The housing is the middle of a servo motor's frame. It holds the stator, joins two end shields and passes 85 W of heat. Measure from its front face; the rear face is at 59.5 mm.

The stator ring is 76.09 mm across and lies from 8 to 52. It must be located lengthwise and held against 7.1 N m, cold and at 95 °C, with a second safeguard should the first hold fail. For that it has notches 2.4 wide and 2.2 deep along its left and right sides.

The shields enter by 4.5 mm, with spigots of 74.96 in front and 75.96 behind, each with an O-ring. A 2.5 × 6 dowel stands half in each end at (37.3, 17). Four M4 screws run through at (±22.5, ±35.5). Outside, stay within 80 mm square, and leave 11 mm clear round M6 screws on a 90 mm circle at 45°. 10,000 a year.

The outline is the same from end to end, so I extrude it in 6063-T6, saw it, and bore it where it fits something. Four flat lobes, 52.6 wide, fill the 80 mm square. Between them, channels of 5.5 radius lie round the M6 screws and leave 1.5 mm of wall to the bore.

The front bore is 75 and the rear one 76, so the stator stops on a 0.5 mm step at 8. The rear bore is held to 0/−0.024, and the heated housing closes on the stator with 0.09 to 0.114 of interference. At 95 °C aluminium has outgrown steel by 76 × 11 × 10⁻⁶ × 75 = 0.063, so at least 0.027 remains.

The safeguard is four 2 mm pins, two through each side wall into the notches. They would share 7.1 / 0.038 = 187 N, 47 N each. Eight 4.5 mm holes run through: four for the screws, and four that even out the side lobes.

The model, in CadQuery:

```python
"""Housing. Extruded; the stator stops against the step in its bore."""

import math
import cadquery as cq

FRAME = 80
LOBE, LOBE_R, CHANNEL_R = 52.6, 3.5, 5.5  # width of each flat side, its edges, and the corner channels, which leave 11 clear round each mounting bolt
FRONT_L = 16.5
HOUSING_L = 59.5
HOUSING_AT = FRONT_L
LEAD_IN = 0.5
CORNERS = [(1, 1), (-1, 1), (-1, -1), (1, -1)]
TIE_X = 22.5
TIE_Y = 35.5
TIE_HOLE = 4.5
TIES = [(i * TIE_X, j * TIE_Y) for i, j in CORNERS]
VOIDS = [(y, x) for x, y in TIES]  # they even out the walls of the side lobes
DOWEL = (37.3, 17)
DOWEL_D = 2.5
DOWEL_DEPTH, DOWEL_PRESS, DOWEL_PLAY = 4, 0.02, 0.1
FRONT_SPIGOT_D = 75
STATOR_OD = 76
STACK_AT = 24.5
LOCK_PIN_D = 2
LOCK_PIN_L = 4
LOCK_PIN_PITCH = 9
LABEL_AT = 44.5


def lean(height, degrees):
    return height * math.tan(math.radians(degrees))


LOCK_PINS = [(side, LABEL_AT + way * LOCK_PIN_PITCH / 2) for side in (-1, 1) for way in (-1, 1)]


def profile(*corners):
    """A section to revolve, through (radius, z)."""
    return cq.Workplane("XZ").polyline(corners).close()


def body(length):
    """Four flat lobes, with a channel at each corner for the mounting bolts and their key."""

    def outer(edge):
        return max(abs(edge.Center().x), abs(edge.Center().y)) > FRAME / 2 - 0.01

    return (
        cq.Workplane("XY")
        .rect(FRAME, LOBE)
        .extrude(length)
        .union(cq.Workplane("XY").rect(LOBE, FRAME).extrude(length))
        .edges("|Z")
        .filter(lambda e: not outer(e))
        .fillet(CHANNEL_R)
        .edges("|Z")
        .filter(outer)
        .fillet(LOBE_R)
    )


def drilled_hole(d, depth):
    return profile((0, 0), (d / 2, 0), (d / 2, -depth), (0, -depth - lean(d / 2, 20))).revolve(360, (0, 0), (0, 1))


front, rear, step = FRONT_SPIGOT_D / 2, STATOR_OD / 2, STACK_AT - HOUSING_AT
ties = cq.Workplane("XY").pushPoints(TIES + VOIDS).circle(TIE_HOLE / 2).extrude(HOUSING_L)
bore = profile(
    (0, 0),
    (front + LEAD_IN, 0),
    (front, LEAD_IN),
    (front, step),
    (rear, step),
    (rear, HOUSING_L - LEAD_IN),
    (rear + LEAD_IN, HOUSING_L),
    (0, HOUSING_L),
).revolve(360, (0, 0), (0, 1))
dowel_hole = drilled_hole(DOWEL_D + DOWEL_PLAY, DOWEL_DEPTH)

housing = (
    body(HOUSING_L)
    .cut(ties)
    .cut(bore)
    .cut(dowel_hole.rotate((0, 0, 0), (1, 0, 0), 180).translate((*DOWEL, 0)))
    .cut(dowel_hole.translate((*DOWEL, HOUSING_L)))
)
for side, z in LOCK_PINS:
    housing = housing.cut(
        cq.Workplane("YZ", origin=(side * FRAME / 2, 0, z - HOUSING_AT))
        .circle((LOCK_PIN_D - DOWEL_PRESS) / 2)
        .extrude(-side * LOCK_PIN_L)
    )

result = housing
```
